Between the forearm of a welding robot and the reducer that turns it sits this ring-shaped link. The reducer's output face is the datum: 76 mm in diameter, with a 4 mm pin hole 34 mm to the left of the axis and twelve M4 threads evenly spaced on a 57 mm circle, the nearest 15° to either side of the pin hole. It stands 3 mm proud of the reducer's fixed case. The forearm's root bears 12 mm ahead of that face. It has a 40 mm centring bore 3.5 mm deep, a slot for a 6 mm dowel 47 mm to the left of the axis, and M5 screws on a 102 mm circle in two groups of three, at 0° and ±18° from top and bottom. A cable tube with a 26 mm press seat and a 29 mm collar, 2 mm thick, must be held on the axis. All this turns inside a 118 mm bore. Torque peaks at 50 N m and bending at 410 N m. Volume: 400 a year.

The reducer's and the forearm's screws lie on different circles, so a disc has to pass the load from one to the other. It is turned from C45 steel, which gives short M4 and M5 screws firm seats and threads. The holes follow on the mill.

The disc is 114 mm in diameter, 2 mm clear of the bore round it. A recess 2 mm deep at the back fits over the 76 mm output, and a 39.96 mm pilot in front, 3 mm high, enters the forearm. Both are concentric with the 26 mm bore for the tube, whose collar sinks into the pilot.

The M4 heads lie in counterbores 6 mm deep, below the forearm's face, with 6 mm of steel under them. At roughly 6 kN each, friction holds 12 × 6 × 0.15 × 28.5 = 310 N m against 50. In its worst direction, bending adds about 1.6 kN to one M5 screw. Reamed holes hold a pin toward each neighbour. Paint protects the rim.

The part in FreeCAD (millimetres):

```python
"""J4 hub; J4 is the axis that turns the forearm.

x runs forward along that axis, y to the left, z up. The reducer's output face lies at x = 168, the forearm's face at x = 180.
"""

import math
import FreeCAD as App
import Part
from FreeCAD import Vector

FOREARM_L = 430
CLEAR = {3: 3.4, 4: 4.5, 5: 5.5, 6: 6.6, 8: 9, 10: 11, 12: 13.5, 16: 18}
SINK = {3: 6.5, 4: 8, 5: 10, 6: 11, 8: 15, 10: 18, 12: 20, 16: 30}
SLIP = 0.04
PRESS = 0.02


def holes(spots, mouth, end, d):
    """Holes along x, from the level of their mouth down to that of their end. Spots are (y, z)."""
    return [Part.makeCylinder(d / 2, mouth - end, Vector(end, y, z), Vector(1, 0, 0)) for y, z in spots]


def cleared(spots, m, mouth, end, floor):
    """Clearance holes with a counterbore down to the level of its floor."""
    return holes(spots, mouth, end, CLEAR[m]) + holes(spots, mouth, floor, SINK[m])


def polar(r, angle):
    return r * math.cos(math.radians(angle)), r * math.sin(math.radians(angle))


def circle_of(pcd, angles, first=0):
    """Spots on a bolt circle: at the angles given, or so many evenly spaced."""
    angles = [360 * k / angles for k in range(angles)] if isinstance(angles, int) else angles
    return [polar(pcd / 2, first + a) for a in angles]


J4_OUT_D = 76
J4_OUT_X = 168
J4_OUT_SPOTS = circle_of(57, 12, first=15)
# A pin beside a pilot. The reliefs of its head look along the radius, so that the pilot alone centres the joint and the pin only clocks it.
HUB_DOWEL_SPOTS, HUB_DOWEL_D = circle_of(68, 1), 4
LID_FRONT = 178
TUBE4_COLLAR = (29, 2)
TUBE4_SEAT = 26
ROOT_X = LID_FRONT + 2 - FOREARM_L
ROOT_PILOT = 40
# Clocks the joint: pressed into the hub behind its face, sliding in the forearm.
ROOT_DOWEL_SPOTS, ROOT_DOWEL_D, ROOT_DOWEL_L = [(47, 0)], 6, 16
ROOT_SPOTS = circle_of(102, [72, 90, 108, 252, 270, 288])
HUB_D, HUB_RECESS, HUB_PILOT_H, HUB_SEAT = 114, 2, 3, 174
HUB_FACE = FOREARM_L + ROOT_X
HUB_HOLES = {
    "reducer": cleared(J4_OUT_SPOTS, 4, HUB_FACE, J4_OUT_X, HUB_SEAT),
    "root": holes(ROOT_SPOTS, HUB_FACE, J4_OUT_X - HUB_RECESS - 2, 5),  # tapped M5, right through
    "reducer dowel": holes(HUB_DOWEL_SPOTS, HUB_FACE, J4_OUT_X, HUB_DOWEL_D - PRESS),
    "root dowel": holes(ROOT_DOWEL_SPOTS, HUB_FACE, HUB_FACE - (ROOT_DOWEL_L / 2 + 1), ROOT_DOWEL_D - PRESS),
}


def turned(profile):
    """Revolves a half section, given as (radius, level), about the x axis."""
    points = [Vector(level, r, 0) for r, level in profile]
    face = Part.Face(Part.makePolygon(points + points[:1]))
    return face.revolve(Vector(0, 0, 0), Vector(1, 0, 0), 360)


def hub_section():
    back, b, p, front = J4_OUT_X - HUB_RECESS, TUBE4_SEAT / 2, ROOT_PILOT / 2 - SLIP / 2, HUB_FACE + HUB_PILOT_H
    room, floor = TUBE4_COLLAR[0] / 2 + 0.5, front - TUBE4_COLLAR[1]
    return [(b + 0.5, J4_OUT_X), (J4_OUT_D / 2, J4_OUT_X), (J4_OUT_D / 2, back + 0.5), (J4_OUT_D / 2 + 0.5, back), (HUB_D / 2 - 0.5, back), (HUB_D / 2, back + 0.5), (HUB_D / 2, HUB_FACE),
            (p, HUB_FACE), (p, front - 0.5), (p - 0.5, front), (room, front), (room, floor), (b + 0.5, floor), (b, floor - 0.5), (b, J4_OUT_X + 0.5)]


hub = turned(hub_section())
for cutters in HUB_HOLES.values():
    hub = hub.cut(cutters)

result = hub
Part.show(result)
```
